Close the outer end of a bicycle pedal, so that water and grit stay out of its bearing.

The pedal's end face is the datum, with depths measured inward.

- The end face is a ring, 21 mm in outside diameter, round a bore of 15.9 mm.
- In the bore, the bearing's face is at 7 mm and a washer of 10 mm diameter reaches up to 6 mm.
- A screw head, 9.5 mm in diameter, reaches up to 3.3 mm. Screw and washer turn relative to the pedal and must not be touched.
- The part must push in by hand, stay in when a shoe or kerb knocks it, and come out again for service without damage.
- It carries no load.
- Rain, salt and frost.
- Two per bicycle: 40,000 a year.

A soft plug can hold by its own squeeze and needs no thread or clip. I injection-mould it in TPE, which seals against the bore and can be levered out and pushed in again.

The stem is 16.4 mm in diameter, 3% over the bore, and 3.5 mm long. Its end tapers by 0.6 mm on the radius so it starts easily. It stops 2.5 mm short of the washer and 3.5 mm short of the bearing.

The stem is hollow, with a bore of about 13.6 mm. This clears the turning screw head all round and lets the wall give as it enters. It also keeps the walls near 1.5 mm, so the part cools evenly in the mould.

The head is 19 mm in diameter and 1.5 mm thick. It covers the joint and stops the plug at the right depth, and it stays inside the pedal's 21 mm end. Its edge slopes, so a shoe slides over it.

The model, in FreeCAD:

```python
"""Pedal cap."""

import FreeCAD as App
import Part
from FreeCAD import Vector

SLIP = 0.1
PEDAL_BEARING = (8, 16, 5, 10.6)
PEDAL_SEAT = PEDAL_BEARING[1] - SLIP

d = PEDAL_SEAT
length = 3.5
cap = 19
wall = 1.5

r, core = 1.03 * d / 2, 1.03 * d / 2 - wall + 0.1

profile = Part.makePolygon([
    Vector(0, 0, 0),
    Vector(core, 0, 0),
    Vector(core + 0.2, 0, -length),
    Vector(r - 0.6, 0, -length),
    Vector(r, 0, -2.5),
    Vector(r, 0, 0),
    Vector(cap / 2, 0, 0),
    Vector(cap / 2 - 0.03, 0, wall / 2),
    Vector(cap / 2 - 1.5, 0, wall),
    Vector(0, 0, wall),
    Vector(0, 0, 0),
])

result = Part.Face(profile).revolve(Vector(0, 0, 0), Vector(0, 0, 1), 360)
Part.show(result)
```
